Job: hold a 62 g battery upright inside a prosthetic forearm that swings and gets knocked, and let a technician pull it out upward without tools.

Take the metal floor above the wrist as datum. The battery measures 33 x 20 x 57 mm with 4 mm corners, and its lead leaves at the top. The floor lies in a round cup, 44 mm across and 12 mm deep. It has two M2.5 threads, 12.5 mm either side of the centre, reached from above.

In the centre sits an electrical plug. Its flange is 18 mm across with flats 15 mm apart, 1.5 mm high, and must be held down and kept from turning. Above the flange its body is 12 mm across up to 4 mm. Four wires leave it upward and must get out sideways, under the battery. Yearly need: 100.

One printed PETG piece can hold both the battery and the plug. Its 3 mm base is recessed to the flange's shape with flats, so the two M2.5 screws also hold the plug down and stop it turning. The recess is just as deep as the flange is high, 1.5 mm, so it keeps the plug in place but doesn't squeeze it.

The battery stands on a narrow ledge 14 mm above the floor, which leaves room for the wires. They leave through an 8 mm wide door with a 45 degree pointed top, which prints without support. The walls are 1.6 mm thick with 0.2 mm of play each side, and guide the lower 30 mm of the battery. Across the corners the cradle stays inside the 44 mm cup.

Two clips, 10 mm wide, reach over the battery's top by 0.8 mm. Each bends over about 27 mm, so the strain is 1.5 x 1.6 x 0.8 / 27² = 0.26%. That is low enough for a clip that bends across its printed layers.

The model, in OpenSCAD:

```openscad
// Battery cradle. z = 0 lies 14 mm below the metal floor.

$fn = 96;
eps = 0.01;

BATTERY = [33, 20, 57];
BATTERY_R = 4;
BATTERY_Z = 28;
CRADLE_WALL = 1.6;
CRADLE_BASE = 3;
CRADLE_TOP = 58;
CRADLE_SCREW_X = 12.5;
CRADLE_SCREW_HOLE = 2.7;
CRADLE_CHAMFER = 0.6;
CLIP_W = 10;
CLIP_BARB = 0.8;
FLOOR_TOP = 14;
COAX_FLANGE = 18;
COAX_HOLE = 12.4;

w = BATTERY.x + 0.4;
d = BATTERY.y + 0.4;
floor_z = FLOOR_TOP + CRADLE_BASE;
catch = BATTERY_Z + BATTERY.z + 0.3;
inner = w / 2;
outer = w / 2 + CRADLE_WALL;
barb = BATTERY.x / 2 - CLIP_BARB;
clip = [
    [inner, CRADLE_TOP - 1], [outer, CRADLE_TOP - 1], [outer, catch + 3.5],
    [inner + 0.4, catch + 3.5], [barb, catch + 0.8], [barb, catch], [inner, catch]
];

// A side view (x, z) extruded across y.
module across(width, y = 0) {
    translate([0, y + width / 2, 0])
        rotate([90, 0, 0])
            linear_extrude(width) children();
}

module upright(z0, z1) {
    translate([0, 0, z0]) linear_extrude(z1 - z0) children();
}

module centred(w, h, r) {
    hull()
        for (x = [-1, 1], y = [-1, 1])
            translate([x * (w / 2 - r), y * (h / 2 - r)]) circle(r);
}

module hole(d, x = 0) {
    translate([x, 0, FLOOR_TOP - eps])
        cylinder(h = CRADLE_BASE + 2 * eps, d = d);
}

// With two flats, against turning.
module coax_flange(more = 0) {
    upright(FLOOR_TOP - eps, FLOOR_TOP + 1.5)
        intersection() {
            circle(COAX_FLANGE / 2 + more);
            square([COAX_FLANGE - 3 + 2 * more, 30], center = true);
        }
}

// Widens the mouth of the battery's pocket.
module mouth_chamfer() {
    hull()
        for (x = [-1, 1], y = [-1, 1])
            translate([x * (w / 2 - BATTERY_R), y * (d / 2 - BATTERY_R), CRADLE_TOP - CRADLE_CHAMFER - eps])
                cylinder(h = CRADLE_CHAMFER + 2 * eps,
                         r1 = BATTERY_R - eps, r2 = BATTERY_R + CRADLE_CHAMFER + eps);
}

module cradle() {
    difference() {
        upright(FLOOR_TOP, CRADLE_TOP)
            centred(w + 2 * CRADLE_WALL, d + 2 * CRADLE_WALL, BATTERY_R + CRADLE_WALL);
        upright(BATTERY_Z, CRADLE_TOP + eps) centred(w, d, BATTERY_R);
        mouth_chamfer();
        upright(floor_z, BATTERY_Z + eps) centred(w - 2, d - 3, 3);
        // cable door
        across(10, -10)
            polygon([[-4, floor_z], [4, floor_z], [4, 25], [0, 29], [-4, 25]]);
        across(4, d / 2)
            translate([0, (BATTERY_Z + 6 + CRADLE_TOP + 5) / 2])
                centred(20, CRADLE_TOP - BATTERY_Z - 1, 4);
        hole(COAX_HOLE);
        coax_flange(0.2);
        for (side = [-1, 1]) hole(CRADLE_SCREW_HOLE, side * CRADLE_SCREW_X);
    }
    for (side = [-1, 1])
        across(CLIP_W) polygon([for (p = clip) [side * p.x, p.y]]);
}

cradle();
```
